A vacuum sensor with a tapered stud has to be carried by a panel and joined to a suction tube. This part does both. The datum is the mouth of its port.

- Sensor: 1/8-27 NPT stud, two turns past hand-tight, 6.5 mm inside the mouth. A 200 N side load acts on the sensor 33.7 in front of the mouth.
- Panel: 2 to 9 thick, hole 13, clamped by a locknut 3.8 thick at 15 N·m.
- Line: 5/16 inch tube, ferrule with a 40 degree cone, and a 1/2-20 UNF tube nut that needs 8 mm of thread beyond the locknut.
- Passage at least 2.5 in bore, damp air and oil mist.
- Overall length up to 40 mm.
- 20,000 a year, to be cheap.

Nothing here is bent or rolled, so free-cutting C360, turned from 17.4 hexagon bar, is the cheap choice. Locknut and tube nut share one 1/2-20 thread, which ends 21.5 from the shoulder: 9 of panel, 3.8 of nut and 8.7 left for the line.

A relief 11 across lets the thread start 1.9 from the shoulder, inside the thinnest panel. With the 5 mm bore it is also the weakest section between the sensor and the locknut. The locknut pulls about 5.9 kN on 75 mm², 78 MPa; the side load adds 200 × 45.3 / 125 mm³ = 72. Together that is 150 MPa, against 185 allowed. The relief's corners are rounded at 0.5.

The port's drilling keeps its full width only to 9.0 deep, 2.6 short of the shoulder, so it doesn't thin the relief. The tube socket is 8.05 across and 8.5 deep, and begins beyond the locknut.

The model, in build123d:

```python
"""Adapter."""

from math import radians, tan
from build123d import *

NPT_TAPER = 1 / 16
NPT_DEPTH = 0.67
NPT_E1 = 9.489
NPT_D = NPT_E1 + NPT_DEPTH
COLLAR_D, COLLAR_L, COLLAR_CHAMFER, COLLAR_FILLET = 15.7, 2.7, 0.3, 0.8
HEX_AF, HEX_L, HEX_ANGLE, FRONT_ANGLE = 17.4, 8.9, 25, 10  # for an 11/16 spanner
UNF_D = 12.7
UNF_L = 21.5
UNF_CHAMFER = 0.9
RELIEF_D, RELIEF_L, RELIEF_R = 11, 1.9, 0.5  # rounded, and ramped up to the thread within the thinnest panel
PORT_DEPTH, PORT_CHAMFER = 7.8, 0.5  # taper 1/8-27 NPT, in which the stud stands two turns past hand-tight
PORT_DRILL, PORT_DRILL_DEPTH = 8.2, 9  # bored out to the taper; it ends well inside the hexagon
TUBE_D, TUBE_DEPTH, CONE_D, CONE_ANGLE, LINE_BORE = 8.05, 8.5, 9.6, 20, 5  # for 5/16 tube and ferrule
SHOULDER = COLLAR_L + HEX_L
ADAPTER_L = SHOULDER + UNF_L
RELIEF_FLOOR = RELIEF_L - (UNF_D - RELIEF_D) / 2
PORT_END_D = NPT_D - (PORT_DEPTH - PORT_CHAMFER) * NPT_TAPER
PORT_POINT = PORT_DRILL / 2 / tan(radians(140 / 2))
CONE_L = (CONE_D - TUBE_D) / 2 / tan(radians(CONE_ANGLE))


def turned(*points, mode=Mode.ADD):
    """Revolves an outline of (radius, height) points about the axis."""
    revolve(Plane.XZ * Face(Wire.make_polygon(points)), Axis.Z, mode=mode)


def crown(z, way, angle=HEX_ANGLE):
    """Chamfers the corners of the hexagon, from its face at z."""
    turned((HEX_AF / 2, z), (HEX_AF, z), (HEX_AF, z + way * HEX_AF / 2 * tan(radians(angle))), mode=Mode.SUBTRACT)


def rim(part, diameter, z):
    """The round edges of one diameter at one height."""
    return [e for e in part.edges().filter_by(GeomType.CIRCLE)
            if abs(2 * e.radius - diameter) < 0.01 and abs(e.arc_center.Z - z) < 0.01]


end = -ADAPTER_L
with BuildPart() as adapter:
    with BuildSketch(Plane.XY.offset(-SHOULDER)):
        RegularPolygon(HEX_AF / 2, 6, major_radius=False, rotation=30)
    extrude(amount=HEX_L)
    crown(-SHOULDER, 1)
    crown(-COLLAR_L, -1, FRONT_ANGLE)
    # Collar, relief and bulkhead thread
    turned((0, 0), (COLLAR_D / 2, 0), (COLLAR_D / 2, -SHOULDER), (RELIEF_D / 2, -SHOULDER), (RELIEF_D / 2, -SHOULDER - RELIEF_FLOOR),
           (UNF_D / 2, -SHOULDER - RELIEF_L), (UNF_D / 2, end), (0, end))
    fillet(rim(adapter, RELIEF_D, -SHOULDER) + rim(adapter, RELIEF_D, -SHOULDER - RELIEF_FLOOR), RELIEF_R)
    chamfer(rim(adapter, COLLAR_D, 0), COLLAR_CHAMFER)
    fillet(rim(adapter, COLLAR_D, -COLLAR_L), COLLAR_FILLET)
    chamfer(rim(adapter, UNF_D, end), UNF_CHAMFER)
    # Port, passage, tube socket and ferrule cone
    turned((0, 0), (NPT_D / 2 + PORT_CHAMFER, 0), (NPT_D / 2, -PORT_CHAMFER), (PORT_END_D / 2, -PORT_DEPTH),
           (PORT_DRILL / 2, -PORT_DEPTH), (PORT_DRILL / 2, -PORT_DRILL_DEPTH), (0, -PORT_DRILL_DEPTH - PORT_POINT), mode=Mode.SUBTRACT)
    Hole(LINE_BORE / 2)
    turned((0, end), (CONE_D / 2, end), (TUBE_D / 2, end + CONE_L), (TUBE_D / 2, end + TUBE_DEPTH), (0, end + TUBE_DEPTH),
           mode=Mode.SUBTRACT)

result = adapter.part
```
